This output of a robot joint turns the driven link with 10.5 N m and bears 5.6 N m of tilt. Rearward from its face, the link uses a 32 mm register, six M2.5 screws (24 mm circle, from 45°) and three 3.5 mm dowels (24 mm, from 15°); a flush cap, 15 × 3 mm, has a 6.48 mm stem to 8 mm, six M1.6 screws (11 mm, from 0°) and a 4.98 mm shaft running through; a seal rubs on 32 mm at 4.5 to 7.5; the bearing, 30 mm bore, at 8.5 to 13.5 is clamped by a retainer of 18.4 mm bore with six M2 screws (26 mm, from 0°); the reducer's cup, 7 mm bore, 2.2 mm thick, seats at 13.8 with six M3 screws (12.5 mm, from 30°), two 2.5 mm dowels (14 mm, 0 and 180°) and a 1.5 mm clamp plate. The need is 1,500 a year.

A seal rubs on this part and a steel bearing ring sits on it, so it is 420 stainless: harder under the lip than aluminium, and close to the bearing in thermal growth. Seal track, bearing seat and cup pilot are turned in one chucking, then both faces are drilled and the part is passivated.

The hub ends at 11.85 mm, inside the bearing, so the retainer pulls on the bearing and not on the hub. An 18 mm boss carries on to the cup's seat, and a 6.99 mm spigot centres cup and clamp plate. Its 5.4 mm bore clears the shaft by 0.21 mm.

Six M3 screws at 2 N m press the cup with 20 kN, which holds 15 N m by friction. At the link, each dowel sees 10.5 / (3 × 0.012) = 292 N, or 30 N/mm² in shear. Six blind holes from the rear save about 3 g.

The model, in FreeCAD:

```python
"""Output flange."""

import math
import FreeCAD as App
import Part
from FreeCAD import Vector

CLAMP_GAP = 0.15  # between the hub and the retainer, which bears on the bearing's inner ring alone
BREAK = 0.2
LEAD = 0.3
PRESS = 0.02
CLOSE_PLAY = 0.01
END_PLAY = 0.5  # room under the cap's stem and under the cup's dowels
OUTPUT_HOLES, OUTPUT_DOWELS, CAP_SCREWS = (24, 6, 45), (24, 3, 15), (11, 6, 0)
RETAINER_SCREWS = (26, 6, 0)
CUP_SCREWS = (12.5, 6, 30)
CUP_DOWELS = (14, 2, 0)
PITCH = {1.6: 0.35, 2: 0.4, 2.5: 0.45, 3: 0.5}
CAP_SCREW = (1.6, 4)
RETAINER_SCREW = (2, 5)
CUP_SCREW = (3, 8)
DOWEL_D = 2.5
DOWEL_DEEP = 4
FLANGE_D, OUTPUT_THREAD, OUTPUT_DOWEL_D = 32, 2.5, 3.5
OUTPUT_THREAD_L, OUTPUT_DOWEL_L = 5, 4
ROLLER_BEARING, ROLLER_S = (30, 41, 5), 8.5  # bore, outside, width
RETAINER_S, BOSS_D, CUP_S, CUP_PILOT_D = 12, 18, 13.8, 7
LIGHTENING_HOLES, LIGHTENING_D, LIGHTENING_L = (24, 6, 30), 4.2, 4.3
CAP_D = 15
CAP_GAP = 0.1
CAP_BORE_L = 1.7
CAP_T = 3
STEM_D = 6.5
STEM_END_S = 8
SHAFT_WAY_D = 5.4
RETAINER_FLOOR = 2.2
CLAMP_T = 1.5
CUP_BOSS_T = 2.2
HUB_END_S = RETAINER_S - CLAMP_GAP
CLAMP_S = CUP_S + CUP_BOSS_T
STEM_SEAT_S = STEM_END_S + END_PLAY
DOWEL_HOLE_L = DOWEL_DEEP + END_PLAY
FRONT, REAR = Vector(0, 0, -1), Vector(0, 0, 1)


def polar(r, angle):
    return r * math.cos(math.radians(angle)), r * math.sin(math.radians(angle))


def angles(pattern):
    """The angles of an even or an uneven hole circle."""
    if len(pattern) == 2:
        return list(pattern[1])
    return [pattern[2] + 360 * k / pattern[1] for k in range(pattern[1])]


def spots(pattern):
    return [polar(pattern[0] / 2, a) for a in angles(pattern)]


def holes_at(pattern, z=0):
    return [Vector(x, y, z) for x, y in spots(pattern)]


def thread_depth(screw, grip):
    """Full thread for a screw that first passes through grip: 1.5 pitches past its tip."""
    return round(screw[1] - grip + 1.5 * PITCH[screw[0]] + 0.05, 1)


def drill_depth(thread, depth):
    return depth + 2 * PITCH[thread]


def tapped(thread, depth, p, way):
    """A blind thread, and the tap drill's hole beyond it, toward the FRONT or the REAR."""
    return [Part.makeCylinder(thread / 2, depth, p, way),
            Part.makeCylinder((thread - PITCH[thread]) / 2, drill_depth(thread, depth), p, way)]


def outline(corners, origin=0):
    """Points (r, z) of a turned section from its corners (diameter, station, chamfer), measured from origin."""
    plain = [Vector(c[0] / 2, c[1] - origin, 0) for c in corners]
    points = []
    for k, (corner, p) in enumerate(zip(corners, plain)):
        ends = (plain[k - 1], plain[(k + 1) % len(plain)])
        points += [p + (q - p).normalize() * corner[2] for q in ends] if len(corner) > 2 else [p]
    return [(round(p.x, 4), round(p.y, 4)) for p in points]


def section(points):
    """The half section that is revolved about z."""
    corners = [Vector(r, 0, z) for r, z in points]
    return Part.Face(Part.makePolygon(corners + [corners[0]]))


FLANGE_SECTION = outline([
    (CAP_D + 2 * CAP_GAP, 0, CAP_GAP), (FLANGE_D, 0, LEAD), (FLANGE_D, ROLLER_S), (ROLLER_BEARING[0], ROLLER_S),
    (ROLLER_BEARING[0], HUB_END_S, LEAD), (BOSS_D, HUB_END_S), (BOSS_D, CUP_S, BREAK), (CUP_PILOT_D - CLOSE_PLAY, CUP_S),
    (CUP_PILOT_D - CLOSE_PLAY, CLAMP_S + CLAMP_T, LEAD),
    (SHAFT_WAY_D, CLAMP_S + CLAMP_T), (SHAFT_WAY_D, STEM_SEAT_S), (STEM_D, STEM_SEAT_S), (STEM_D, CAP_T, LEAD), (CAP_D + 2 * CAP_GAP, CAP_T)])
CAP_THREAD_L = thread_depth(CAP_SCREW, CAP_T - CAP_BORE_L)
RETAINER_THREAD_L = thread_depth(RETAINER_SCREW, RETAINER_FLOOR + CLAMP_GAP)
CUP_THREAD_L = thread_depth(CUP_SCREW, CUP_BOSS_T + CLAMP_T)

flange = section(FLANGE_SECTION).revolve(Vector(0, 0, 0), Vector(0, 0, 1), 360)
holes = []
for p in holes_at(OUTPUT_HOLES):
    holes += tapped(OUTPUT_THREAD, OUTPUT_THREAD_L, p, REAR)
for p in holes_at(OUTPUT_DOWELS):  # H7
    holes.append(Part.makeCylinder(OUTPUT_DOWEL_D / 2, OUTPUT_DOWEL_L, p, REAR))
for p in holes_at(CAP_SCREWS, CAP_T):
    holes += tapped(CAP_SCREW[0], CAP_THREAD_L, p, REAR)
for p in holes_at(RETAINER_SCREWS, HUB_END_S):
    holes += tapped(RETAINER_SCREW[0], RETAINER_THREAD_L, p, FRONT)
for p in holes_at(CUP_SCREWS, CUP_S):
    holes += tapped(CUP_SCREW[0], CUP_THREAD_L, p, FRONT)
for p in holes_at(CUP_DOWELS, CUP_S):
    holes.append(Part.makeCylinder((DOWEL_D - PRESS) / 2, DOWEL_HOLE_L, p, FRONT))
for p in holes_at(LIGHTENING_HOLES, HUB_END_S):
    holes.append(Part.makeCylinder(LIGHTENING_D / 2, LIGHTENING_L, p, FRONT))

result = flange.cut(holes)
Part.show(result)
```
